Output member of a reducer: it carries three planet gears and drives the customer's hub. z = 0 is the mounting face, z toward the motor.

- Hub: 20 mm bore, z = −40 to −5, key 6 x 6 x 30, M6 end screw.
- Bearings: bore 25, z = −1.5 to 13.5; bore 30, z = 59.1 to 68.1, with a 30 x 35 x 3 ring ahead of it.
- Planets: 25.65 mm across, 20 wide, a 0.5 mm washer each side, 0.2 float; centred at z = 40.5, 20.25 mm off axis, 120° apart. Pins: 10 x 33 mm, supported at both ends.
- Sun: 18.45 mm across, from z = 29.5, on a 23 mm hub that widens at z = 72.5.
- Housing: 62 mm bore from z = 20, lip at z = 57.

Torque is 94.5 N m, 189 at peak; at z = −22.5 act 1,020 N radial and 850 N axial, either way. We build 3,000 yearly.

Pins held at both ends need two cheeks. Made in one piece with the shaft, their holes can be reamed in line. At 3,000 a year a forging saves turning a 59 mm bar down to 20. It is 42CrMo4, toughened, then machined and ground.

The cheeks are 8.5 and 5 thick. Three windows, 33 x 21.2 mm, let the planets in from the side and leave posts between them. The pin holes are 9.97 mm for a press fit, bored from behind to a floor 7 mm deep in the front cheek. A 6 mm vent lets air out and a drift in. The rear ring covers the pins' inner edges.

A 24 mm bore passes the 23 mm hub. The seats are 25.01 and 30.01 mm, each with a circlip groove. In the keyed length, a 16.5 mm circle misses the 3.5 mm deep keyway; torsion on it is 16 x 94,500 / (π x 16.5³) = 107 MPa, 214 at peak.

The model, in OpenSCAD:

```openscad
/*
Output shaft. It is built from its outer end: z = 0 here lies 40 mm ahead of the mounting face, and z points toward the motor.

A name that ends in _AT is still measured from the mounting face.
*/

$fn = 96;
eps = 0.01;

EDGE = 0.3;  // broken edges, seams and the mouths of holes
LEAD = 0.5;  // lead-in of seats, spigots and shaft ends
ROOT = 0.4;  // radius in turned corners
DRILL_POINT = 118;
PRESS = 0.03;  // interference of the planet pins and the sun's shank
FRONT_BEARING_BORE = 25;
FRONT_BEARING_W = 15;
TAIL_BEARING_BORE = 30;
TAIL_BEARING_W = 9;
SEAT_OVER = 0.01;  // k5
FRONT_SEAT_D = FRONT_BEARING_BORE + SEAT_OVER;
TAIL_SEAT_D = TAIL_BEARING_BORE + SEAT_OVER;
RELIEF_W = 2;  // grinding relief at a shoulder
RELIEF_DEEP = 0.2;
FRONT_BEARING_AT = -1.5;
SHOULDER_AT = FRONT_BEARING_AT + FRONT_BEARING_W;
SHAFT_CLIP_GROOVE = 23.9;
SHAFT_CLIP_SLOT = 1.3;
SEAT_CLIP_GROOVE = 28.6;
SEAT_CLIP_SLOT = 1.6;
SEAT_CLIP_EDGE = 2.1;  // full shaft beyond the groove
MODULE = 0.9;
SUN_TEETH = 18;
PLANET_TEETH = 27;
ORBIT_R = MODULE * (SUN_TEETH + PLANET_TEETH) / 2;
PLANET_ANGLES = [60, 180, 300];
PLANET_W = 20;
MESH_AT = 40.5;  // the middle of all teeth
SHAFT_D = 20;
SHAFT_OUT = 40;
SHAFT_L = 35;
SHAFT_FILLET = 0.8;
END_M = 6;
END_PITCH = 1;
END_DEEP = 12;
CENTRE_D = 7.2;
KEY_W = 6;
KEYWAY_DEEP = 3.5;
KEYWAY_L = 32;
PIN_D = 10;
PLANET_FLOAT = 0.2;
WASHER_T = 0.5;
SHOULDER_D = 31;
CARRIER_D = 59;
FRONT_CHEEK_T = 8.5;
REAR_CHEEK_T = 5;
WINDOW_W = 33;
WINDOW_L = PLANET_W + 2 * WASHER_T + PLANET_FLOAT;
WINDOW_R = 5.5;
WINDOW_FLOOR = 5;  // from the axis: the three windows meet
CARRIER_BORE = 24;
CARRIER_RECESS_DEEP = 1.5;  // clears the sun's end
PIN_HOLE_D = PIN_D - PRESS;
PIN_DRILL = 9.8;
PIN_SUNK = 7;  // in the front cheek, where the pin stops on the hole's floor
PIN_UNREAMED = 0.5;
VENT_D = 6;  // lets the air out, and a drift in
WINDOW_AT = MESH_AT - WINDOW_L / 2;
CARRIER_AT = WINDOW_AT - FRONT_CHEEK_T;
PIN_AT = WINDOW_AT - PIN_SUNK;
TAIL_AT = WINDOW_AT + WINDOW_L + REAR_CHEEK_T;
SPACER_T = 3;
TAIL_BEARING_AT = TAIL_AT + SPACER_T;
TAIL_CLIP_AT = TAIL_BEARING_AT + TAIL_BEARING_W;
TAIL_END_AT = TAIL_CLIP_AT + SEAT_CLIP_SLOT + SEAT_CLIP_EDGE;

function drill_point(d) = d / 2 / tan(DRILL_POINT / 2);

function point(c) = [c[0] / 2, c[1]];

function toward(p, q) = (q - p) / norm(q - p);

// The points of one corner; a chamfered or rounded corner is square.
function corner_points(c, before, after) =
    let (p = point(c), u = toward(p, point(before)), v = toward(p, point(after)), steps = $fn / 4)
    len(c) == 2 ? [p] :
    len(c) == 3 ? [p + c[2] * u, p + c[2] * v] :
    [for (i = [0:steps]) let (a = 90 * i / steps) p + c[3] * (u * (1 - sin(a)) + v * (1 - cos(a)))];

// The half section of a turned piece. A corner is [diameter, z], [diameter, z, chamfer] or [diameter, z, 0, radius].
module half_section(corners) {
    n = len(corners);
    polygon([for (i = [0:n - 1]) each corner_points(corners[i], corners[(i + n - 1) % n], corners[(i + 1) % n])]);
}

// The corners of a square groove, met while z rises.
function square_groove(land_d, floor_d, z, width) =
    [[land_d, z], [floor_d, z], [floor_d, z + width], [land_d, z + width]];

shoulder = SHAFT_OUT + SHOULDER_AT;
front = SHAFT_OUT + CARRIER_AT;
window = SHAFT_OUT + WINDOW_AT;
pin_floor = SHAFT_OUT + PIN_AT;
back = SHAFT_OUT + TAIL_AT;
tail_clip = SHAFT_OUT + TAIL_CLIP_AT;
end = SHAFT_OUT + TAIL_END_AT;
clip = SHAFT_OUT + FRONT_BEARING_AT - SHAFT_CLIP_SLOT;
recess = window - CARRIER_RECESS_DEEP;
core = END_M - END_PITCH;
drilled = END_DEEP + 3 * END_PITCH;
cone = (CENTRE_D - END_M) / 2 / tan(30);
front_relief_d = FRONT_BEARING_BORE - 2 * RELIEF_DEEP;
tail_relief_d = TAIL_BEARING_BORE - 2 * RELIEF_DEEP;

module turned() {
    rotate_extrude()
        half_section([
            [0, drilled + drill_point(core)], [core, drilled], [core, END_DEEP], [END_M, END_DEEP], [END_M, cone], [CENTRE_D, 0],
            [SHAFT_D, 0, LEAD], [SHAFT_D, SHAFT_L, 0, SHAFT_FILLET], [FRONT_SEAT_D, SHAFT_L, EDGE],
            each square_groove(FRONT_SEAT_D, SHAFT_CLIP_GROOVE, clip, SHAFT_CLIP_SLOT),
            [FRONT_SEAT_D, shoulder - RELIEF_W], [front_relief_d, shoulder - RELIEF_W], [front_relief_d, shoulder],
            [SHOULDER_D, shoulder], [SHOULDER_D, front, 0, SHAFT_FILLET], [CARRIER_D, front, LEAD], [CARRIER_D, back, LEAD],
            [tail_relief_d, back], [tail_relief_d, back + RELIEF_W], [TAIL_SEAT_D, back + RELIEF_W],
            each square_groove(TAIL_SEAT_D, SEAT_CLIP_GROOVE, tail_clip, SEAT_CLIP_SLOT), [TAIL_SEAT_D, end, LEAD],
            [CARRIER_BORE, end, LEAD], [CARRIER_BORE, recess, 0, ROOT], [0, recess]
        ]);  // it is ground between the end thread's centre and this bore's mouth
}

// keyway, open at the shaft's end
module keyway() {
    translate([-SHAFT_D / 2 - eps, 0, 0])
        rotate([90, 0, 90])
            linear_extrude(KEYWAY_DEEP + eps)
                hull()
                    for (side = [-1, 1])
                        translate([0, side * (KEYWAY_L - KEY_W / 2)])
                            circle(d = KEY_W);
}

// the planets go in through these windows
module planet_window() {
    translate([WINDOW_FLOOR, 0, window + WINDOW_L / 2])
        rotate([90, 0, 90])
            linear_extrude(CARRIER_D / 2)
                offset(r = WINDOW_R)
                    square([WINDOW_W - 2 * WINDOW_R, WINDOW_L - 2 * WINDOW_R], center = true);
}

// the tail leaves a countersink no room: the pins bring the lead-in
module pin_hole() {
    translate([ORBIT_R, 0, 0]) {
        translate([0, 0, front - eps])
            cylinder(d = VENT_D, h = back - front + 2 * eps);
        translate([0, 0, pin_floor])
            cylinder(d = PIN_DRILL, h = back - pin_floor + eps);
        translate([0, 0, pin_floor + PIN_UNREAMED])
            cylinder(d = PIN_HOLE_D, h = back - pin_floor - PIN_UNREAMED + eps);
    }
}

difference() {
    turned();
    keyway();
    for (a = PLANET_ANGLES)
        rotate([0, 0, a]) {
            planet_window();
            pin_hole();
        }
}
```
